A gauge's 6.35 mm steel stub is held in a gas fitting by a nut and two rings. The inner ring seals; this outer one passes on the nut's push and grips the stub.

- Datum: the outer face of the sealing ring, with the nut tight. Lengths count outward from it.
- Sealing ring: has a 45° countersink in that face, 7.95 mm wide and 0.95 mm deep.
- Stub: lies in a groove 6.05 mm in diameter up to 0.5 mm, and is 6.35 mm beyond.
- Nut: 9.8 mm bore, with a flat shoulder at 2.2 mm that has a 6.5 mm hole. It closes the joint in its last 1¼ turns.
- Before tightening, this ring slides freely over the stub.
- The push must reach the stub through the countersink, and not be lost between the two rings' flat faces.
- Gas at up to 10 bar, proof 15 bar.
- Five to a panel, 300 a year.

The nut pushes along the stub, but the grip has to act inward. A 45° nose in the sealing ring's countersink turns the one into the other: as the nut advances, the nose is squeezed down onto the stub.

I turn the ring from 316 bar, bored to slide on, and the nut does the forming. In its tightened shape the nose's edge has closed to 5.99 mm, so it bites 0.03 mm into the 6.05 mm groove. Behind the nose the bore opens to 6.5 mm, clear of the stub.

A flange 9.2 mm across and 1.7 mm thick takes the push from the nut's shoulder. It stays 0.5 mm away from the sealing ring. Without that gap the flat faces would meet, and further turning would no longer drive the nose in.

In the nut's 9.8 mm bore the flange has 0.3 mm a side.

The part in OpenSCAD (millimetres):

```openscad
// Small back ferrule.
// z = 0 is the fitting's mouth, and Z points outward: the brief's datum lies at z = 2.8 (end_front).
// Drawn as tightened. For the shape to turn, with its 6.5 mm bore, set pulled_up to false.

$fn = 96;

tube_d = 6.35;  // the stub, 1/4 inch
ferrule_land = 0.3;

pull_up_back = 0.4;
pull_up_gap = 0.5;
pull_up_bite = 0.03;

end_socket = 6.5;
end_ferrule = 9.2;
end_front = 2.8;
end_rear = 5;
end_cam = 0.8;
end_groove = 0.15;

// Turned piece, from [diameter, z] pairs of its half section.
module turned(points) {
    rotate_extrude()
        polygon([for (p = points) [p[0] / 2, p[1]]]);
}

pulled_up = true;

edge = pulled_up ? tube_d - 2 * (end_groove + pull_up_bite) : end_socket;  // tightened, it bites into the stub's groove; as turned, it slides over the stub
out = pulled_up ? 0 : pull_up_back;
front = out + end_front;
rear = out + end_rear;
neck = tube_d + 2 * end_cam;
nose = front - end_cam + ferrule_land;
flange = front + pull_up_gap;

turned([
    [edge, nose],
    [tube_d + 2 * (ferrule_land + out), nose],
    [neck, front],
    [neck, flange],
    [end_ferrule, flange],
    [end_ferrule, rear],
    [end_socket, rear],
    [end_socket, flange]
]);
```
